The top shell of a cord-driven food chopper takes the user's palm and carries the reel. Heights are from the bowl's rim; +x is where the cord leaves.

- Below lies a plate, 130 mm across, top at 2 mm. Its edge has six drain notches, at 35 degrees and every 60 degrees on. The bowl's rim supports it at 61.8 to 63.1 mm radius.
- Three ST2.9 screws come up at 42 mm radius (60, 180, 300 degrees) to 12.1 mm, through 6.3 mm sockets with their floor at 4.6 mm.
- The reel's bore is 10.1 mm at height 18.6, and 10.4 mm at 31.75, its top. Its flange has 17 mm radius, its barrel, with the spring's hook, 24.2 mm below 20.4 mm. Slack cord must stay on it.
- Under the reel, on the same axis, turn its spring cover, with a 10 mm bore from 5.5 to 12.1 mm, and a ratchet wheel, whose 9.8 mm socket has its floor at 2 mm.
- A spiral spring's inner hook, at 12 to 18 mm, needs a fixed anchor.
- A steel eyelet (4.5 mm shank, 7 mm flange inside) sits at height 26.3, seat at 20.5 mm radius. The handle stops at 27.5 mm.
- Loads: palm 100 N, cord 60 N.
- 500,000 a year.

One ABS moulding does it all, with a single side core for the eyelet's hole. A dome of 29.5 mm radius suits the palm and covers the reel.

A post moulded down from the dome carries the reel. The cord pulls up to 18 mm below its root, so 60 N gives 1,080 N mm on about 95 mm³, or 11 MPa. A slot in the post, with a funnel at its open end, takes the spring's hook.

A thin wall stands 0.5 mm outside the reel's flange and keeps slack cord in the groove. It opens into a 15 mm bay, so the taut cord touches only the eyelet. Six crush ribs in the hole grip the eyelet, and a pad outside stops the handle.

A ring rib at 63 mm radius presses on the plate just above the bowl's rim, so the palm's load goes straight down. Small notches in it let water out. The three screw bosses are 6 mm wide, slim enough to limit sink marks.

The part in FreeCAD (millimetres):

```python
"""Upper lid."""

from math import acos, cos, radians, sin, tan
import FreeCAD as App
import Part
from FreeCAD import Vector

play, end_play, draft = 0.15, 0.5, 0.6  # running clearance a side; room along a stack of mouldings; least draft in degrees
lid_d, lid_wall, lid_round, lid_slope, lid_bore_r = 137, 2.2, 4, 21, 65.3
dome_r, dome_z = 29.5, 12
plate_t = 2
lip_r = 63  # the screws draw the plate against a ring rib, which shuts the joint to splashes
handle_d = 11
handle_in = 33
screws, screw_r, screw_at, boss_d, boss_z = 3, 42, 60, 6, 4.6
screw_l = 9.5
pilot_d = 2.3
rib_t = 1.2
drains = 6
weep_d = 2.4
wall = 1.8
post_r, post_bore_r, post_z, slot_w, slot_y, slot_funnel = 4.75, 3.3, 2.5, 1.8, -1.3, 2.5
bearing_z = (-1, 3.5)
pawl_t = 4
strip_w = 6
flange_r = 17
spool_w = 9.6
guard_gap = 0.6
guard_bay = 15  # the cord runs from any layer of the spool to the eyelet without touching the guard
eyelet_d = 4.5
eyelet_seat = 20.5
eyelet_hole_d, crush_ribs, crush_w, eyelet_grip, eyelet_boss = 4.9, 6, 0.5, 0.06, 8.6  # only the crush ribs grip the eyelet, whose knurl bites into them


def lean(height, angle=draft):
    return height * tan(radians(angle))


def cone_z(r, above=0):
    """Height at radius r of the lid's cone, or of a cone that lies `above` it."""
    return lid_round + (lid_round + above) / cos(radians(lid_slope)) + lean(lid_d / 2 - lid_round - r, lid_slope)


wheel_z = bearing_z[1]
pawl_z = wheel_z + plate_t + play
cover_z = pawl_z + pawl_t + 3 * play
spring_z = cover_z + plate_t + play
web_z = spring_z + strip_w + 2 * play
spool_z = web_z + wall
reel_top = spool_z + spool_w + wall
cord_z = cone_z(handle_in, handle_d / 2)
nose_r = handle_in - handle_d / 2


def post_at(z):
    """Outside radius of the reel post at height z."""
    return post_r + lean(z - post_z)


def polygon_face(points):
    return Part.Face(Part.makePolygon(points + points[:1]))


def turned(*corners):
    """A solid of revolution about Z through corners (r, z)."""
    return polygon_face([Vector(r, 0, z) for r, z in corners]).revolve(Vector(0, 0, 0), Vector(0, 0, 1), 360)


def flared(length, width, height, angle=draft):
    """A block that stands on length x width and widens upwards by the draft, with sharp corners."""
    x, y, grow = length / 2, width / 2, lean(height, angle)
    block = Part.makeWedge(-x, 0, -y, -y - grow, -x - grow, x, height, y, y + grow, x + grow)
    return block.rotated(Vector(0, 0, 0), Vector(1, 0, 0), 90)


def ring(shape, offset, start, count):
    """Copies of a shape, moved by offset and spread evenly about Z from the angle start."""
    moved = shape.translated(offset)
    return [moved.rotated(Vector(0, 0, 0), Vector(0, 0, 1), start + i * 360 / count) for i in range(count)]


def lid_body(inset):
    """Solid cone and dome, `inset` under the outer face."""
    slope, r = radians(lid_slope), dome_r - inset
    joint = slope + acos((cone_z(0, -inset) - dome_z) * cos(slope) / r)  # angle from the axis at which dome meets cone
    centre = Vector(0, 0, 0)
    if inset:
        edge = lid_bore_r
        cone_foot = Vector(edge, 0, cone_z(edge, -inset))
        section = Part.makePolygon([centre, Vector(edge + lean(lid_round, 1.5), 0, 0), cone_foot]).Edges
    else:
        edge = lid_d / 2 - lid_round + lid_round * sin(slope)
        round_foot = Vector(edge, 0, lid_round * (1 - cos(slope)))
        cone_foot = Vector(edge, 0, cone_z(edge))
        section = Part.makePolygon([centre, Vector(edge, 0, 0), round_foot]).Edges
        section.append(Part.Arc(round_foot, Vector(lid_d / 2, 0, lid_round), cone_foot).toShape())
    dome_foot = Vector(r * sin(joint), 0, dome_z + r * cos(joint))
    dome_middle = Vector(r * sin(joint / 2), 0, dome_z + r * cos(joint / 2))
    dome_top = Vector(0, 0, dome_z + r)
    section += [
        Part.makeLine(cone_foot, dome_foot),
        Part.Arc(dome_foot, dome_middle, dome_top).toShape(),
        Part.makeLine(dome_top, centre),
    ]
    return Part.Face(Part.Wire(section)).revolve(centre, Vector(0, 0, 1), 360)


top, half = dome_z + dome_r, eyelet_boss / 2

# a wall round the spool, with a bay for the eyelet, keeps slack cord in its groove
floor = spool_z + end_play + 2 * play
guard_h = reel_top + 3 - floor
bay_end = eyelet_seat + lean(cord_z - floor)
guard_r = flange_r + guard_gap
guard_outside = Part.makeCone(guard_r + 1, guard_r + 1 + lean(guard_h), guard_h).fuse(
    flared(bay_end + 1, guard_bay + 2, guard_h).translated(Vector((bay_end + 1) / 2, 0, 0))
)
guard_inside = Part.makeCone(guard_r, guard_r - lean(guard_h), guard_h).fuse(
    flared(bay_end, guard_bay, guard_h, -draft).translated(Vector(bay_end / 2, 0, 0))
)
guard = guard_outside.cut(guard_inside).translated(Vector(0, 0, floor))

# its small weep notches lie between those of the plate
lip = turned(
    (lip_r - 0.5, plate_t),
    (lip_r + 0.5, plate_t),
    (lip_r + rib_t / 2, cone_z(lip_r)),
    (lip_r - rib_t / 2, cone_z(lip_r)),
)
weep = Part.makeCylinder(weep_d / 2, 2 * rib_t, Vector(0, 0, 0), Vector(1, 0, 0))
lip = lip.cut(ring(weep, Vector(lip_r - rib_t, 0, plate_t), 0, drains))

room = lid_body(lid_wall).cut(guard)

# reel post with thrust ribs, and the slot for the spring's inner hook, with a funnel that leads it in
post = turned(
    (post_bore_r, post_z),
    (post_r - 0.7, post_z),
    (post_r, post_z + 1),
    (post_at(top), top),
    (post_bore_r - lean(top - post_z), top),
)
thrust_rib = flared(4, rib_t, top - reel_top)
thrust_ribs = ring(thrust_rib, Vector(post_r + 1.5, 0, reel_top + end_play), 45, 4)
side = (slot_w / 2 + slot_funnel, post_z - 0.1), (slot_w / 2 + lean(web_z - post_z), post_z + slot_funnel), (slot_w / 2, web_z)
slot = polygon_face(
    [Vector(0, slot_y + y, z) for y, z in side] + [Vector(0, slot_y - y, z) for y, z in side[::-1]]
).extrude(Vector(post_r + 1, 0, 0))
room = room.cut(post).cut(thrust_ribs).fuse(slot).cut(lip)

# screw bosses and the eyelet's seat
boss_h = cone_z(screw_r - boss_d)
boss = Part.makeCone(boss_d / 2, boss_d / 2 + lean(boss_h), boss_h)
bosses = ring(boss, Vector(screw_r, 0, boss_z), screw_at, screws)
boss_rib = flared(2 * boss_d, rib_t - 0.2, boss_h)
boss_ribs = ring(boss_rib, Vector(screw_r, 0, boss_z + 2), screw_at, screws)
pilot_r = pilot_d / 2 + lean(screw_l / 2)
pilot_h = cone_z(screw_r + pilot_d / 2, -lid_wall) - boss_z + 0.4
pilot = Part.makeCone(pilot_r, pilot_r - lean(pilot_h), pilot_h)
pilots = ring(pilot, Vector(screw_r, 0, boss_z), screw_at, screws)
seat = flared(8, eyelet_boss, 10).translated(Vector(eyelet_seat + 4.5, 0, cord_z - half))
room = room.cut(bosses).cut(boss_ribs).fuse(pilots).cut(seat)

# the handle rests against it
nose = Part.makeCone(nose_r + lean(cord_z), nose_r - lean(top - cord_z), top)
pad = polygon_face(
    [
        Vector(eyelet_seat, -half - 0.5, cord_z - 5),
        Vector(eyelet_seat, half + 0.5, cord_z - 5),
        Vector(eyelet_seat, half, cord_z + half),
        Vector(eyelet_seat, -half, cord_z + half),
    ]
).extrude(Vector(10, 0, 0))
pad_edges = [e for e in pad.Edges if e.BoundBox.XLength > 9 and e.BoundBox.ZMin > cord_z]
pad = pad.makeFillet(4, pad_edges).common(nose.rotated(Vector(0, 0, 0), Vector(0, 0, 1), 180))

eyelet_l = nose_r - eyelet_seat + 2
crush_rib = Part.makeBox(1, crush_w, eyelet_l, Vector(-0.5, -crush_w / 2, 0))
eyelet_hole = (
    Part.makeCylinder(eyelet_hole_d / 2, eyelet_l)
    .cut(ring(crush_rib, Vector(eyelet_hole_d / 2, 0, 0), 0, crush_ribs))
    .fuse(Part.makeCylinder((eyelet_d - eyelet_grip) / 2, eyelet_l))
    .removeSplitter()
)
eyelet_hole.Placement = App.Placement(Vector(eyelet_seat - 1, 0, cord_z), App.Rotation(Vector(1, 1, 1), 120))

result = lid_body(0).fuse(pad).cut(room).cut(eyelet_hole).removeSplitter()
Part.show(result)
```
